At the back of a joint actuator a thin aluminium tube shows the output's angle. Fit a magnet ring to it with this hub. The tube must still draw out forward in service, and the only access is from behind the circuit board.

Zero is the rear face of the tube's bearing; measure rearward. The tube is 16.98 mm across and has a groove, 16.8 mm across and 2.5 wide, centred at 7.6; its wall there is 0.9 mm. The bearing's inner ring is 19.2 mm across, and its outer ring turns fast. The magnet ring, 20 × 34 × 1 mm, has its back at 1.2. It sits inside a fast hub with a 39 mm recess, whose floor is at 0. The board, bore 21 mm, lies from 3.5 to 5.1. The rear cover's floor is at 13.9. The hub carries no load but its own inertia, at 41 rpm. 1,500 a year.

Access only from behind the board means that the hub has to reach through it. Its sleeve is 19.96 mm across, 0.5 mm clear of the board's bore, and runs to 8.4 mm behind the magnet's back. There two M1.6 set screws, 120° apart, press into the tube's groove. With no load to carry they are tightened to only 0.04 N m, which a 0.9 mm wall bears.

The sleeve's wall is 1.5 mm, about four turns of that fine thread, so I choose steel. Free-cutting 11SMnPb30 turns and taps easily. Ring pilot and bore are cut in one chucking, and a jig places the screw holes.

A 34 mm web, 0.8 mm thick, backs the whole magnet ring. In front of it a 19 mm step rests on the bearing's inner ring alone. It sets the height and keeps the web 0.4 mm from the fast parts.

The model, in FreeCAD:

```python
"""Output encoder hub.

The solid's origin is on the axis at the magnet ring's back, 1.2 behind the brief's zero, and +Z points forward.
The Z_ constants count forward from the actuator's rear face, 15.4 behind that zero.
"""

import math
import FreeCAD as App
import Part
from FreeCAD import Vector

BOND = 0.04
EDGE = 0.3
FINE_EDGE = 0.2
LENGTH = 70.4
FLANGE_H, SPLINE_H, RACE_PROUD, RING_H, BRIM_H = 3, 6.5, 1, 16, 3
FRONT_FLANGE_H = 8
WAIST_H = 9
REAR_FLANGE_H = 5
HOUSING_H = FRONT_FLANGE_H + WAIST_H + REAR_FLANGE_H
Z_FLANGE = LENGTH - FLANGE_H
Z_SPLINE = Z_FLANGE - SPLINE_H
Z_RING_TOP = Z_SPLINE - RACE_PROUD
Z_RING = Z_RING_TOP - RING_H
Z_FRONT = Z_RING - BRIM_H
Z_REAR = Z_FRONT - HOUSING_H
SET_SCREW_D = 1.6
SET_SCREW_L = 2
TUBE_BEARING = (17, 23, 4, 19.2)  # 6703, sealed: it steadies the tube's end and closes the gap round the tube
TUBE_D = TUBE_BEARING[0]
PLATE_H = 2
Z_PLATE = Z_REAR - PLATE_H
PILLAR_H = 5
SENSOR_H = 0.9
Z_BOARD_TOP = Z_PLATE - PILLAR_H
OUTPUT_RING_D = 34
OUTPUT_RING_BORE = 20
ENCODER_RING_H = 1
ENCODER_GAP = 0.4
HUB_WEB = 0.8
HUB_GAP = 0.4
ABUTMENT_D = 19
Z_OUTPUT_HUB = 5.8
Z_SET_SCREW = 7.8
SET_SCREW_ANGLES = (0, 120)
Z_ENCODER = Z_BOARD_TOP + SENSOR_H + ENCODER_GAP
Z_ENCODER_BACK = Z_ENCODER + ENCODER_RING_H
Z_SHAFT = Z_ENCODER_BACK + HUB_WEB + HUB_GAP


def turned(datum, outside, inside):
    """A turned piece's two contours, as rows (diameter, height, chamfer) from the bottom up, measured from its datum face."""
    return [[(row[0], row[1] - datum, row[2] if len(row) > 2 else 0) for row in rows] for rows in (outside, inside)]


OUTPUT_HUB = turned(
    Z_ENCODER_BACK,
    [(OUTPUT_RING_BORE - BOND, Z_OUTPUT_HUB, EDGE), (OUTPUT_RING_BORE - BOND, Z_ENCODER_BACK),
     (OUTPUT_RING_D, Z_ENCODER_BACK), (OUTPUT_RING_D, Z_ENCODER_BACK + HUB_WEB),
     (ABUTMENT_D, Z_ENCODER_BACK + HUB_WEB), (ABUTMENT_D, Z_SHAFT)],
    [(TUBE_D, Z_OUTPUT_HUB, FINE_EDGE), (TUBE_D, Z_SHAFT, EDGE)])


def polar(radius, angle):
    return radius * math.cos(math.radians(angle)), radius * math.sin(math.radians(angle))


def corners(contours):
    """The corners of a turned piece's half section: up the outside, down the inside, chamfers cut."""
    outside, inside = contours
    rows = [(Vector(d / 2, 0, z), edge) for d, z, edge in outside + inside[::-1]]
    points = []
    for k, (point, edge) in enumerate(rows):
        neighbours = rows[k - 1][0], rows[(k + 1) % len(rows)][0]
        points += [point + (other - point).normalize() * edge for other in neighbours] if edge else [point]
    return points


def half_section(contours):
    points = corners(contours)
    return Part.Face(Part.makePolygon(points + points[:1]))


hub = half_section(OUTPUT_HUB).revolve(Vector(0, 0, 0), Vector(0, 0, 1), 360)
for angle in SET_SCREW_ANGLES:
    start = Vector(*polar(OUTPUT_RING_BORE / 2, angle), Z_SET_SCREW - Z_ENCODER_BACK)
    inward = Vector(*polar(-1, angle), 0)
    hub = hub.cut(Part.makeCylinder(SET_SCREW_D / 2, SET_SCREW_L, start, inward))

result = hub
Part.show(result)
```
